The battery door of an outdoor instrument has two latches, and each hook swings in a pocket of the moulded PC-ABS side cover. The pocket's inner end is open and has to be closed, or water gets in.
- Opening: 4.4 x 16 mm, with a flat land at least 1.1 wide all round, on the inner side of the cover.
- The hook's tip passes 0.5 mm from the opening, so nothing may stand into the pocket.
- Water jets (IP65) press with about 0.03 MPa from the pocket's side.
- -20 to +50 °C.
- Two for each instrument, 1,200 a year.

A flat patch over the opening is enough. It is cut from 1 mm EPDM sheet on a steel-rule die, which suits a plain rectangle. The rubber stays soft in frost and follows a land that isn't quite flat.

At 6.6 x 18.2 it covers the land by 1.1 on every side. It is glued on from within, so nothing enters the hook's 0.5 mm of room.

A jet pushes the patch off its seat rather than onto it: 0.03 MPa on 70 mm² is 2.1 N. The glue has 50 mm², so it sees 0.04 MPa on average, and the land must be clean when the patch goes on.

The part in CadQuery (millimetres):

```python
"""Latch seal."""

import cadquery as cq

PATCH_T = 1

POCKET_W = 4.2
POCKET_L = 15.8
POCKET_WALL = 1.2

result = (
    cq.Workplane("XY")
    .rect(POCKET_W + 2 * POCKET_WALL, POCKET_L + 2 * POCKET_WALL)
    .extrude(PATCH_T)
)
```
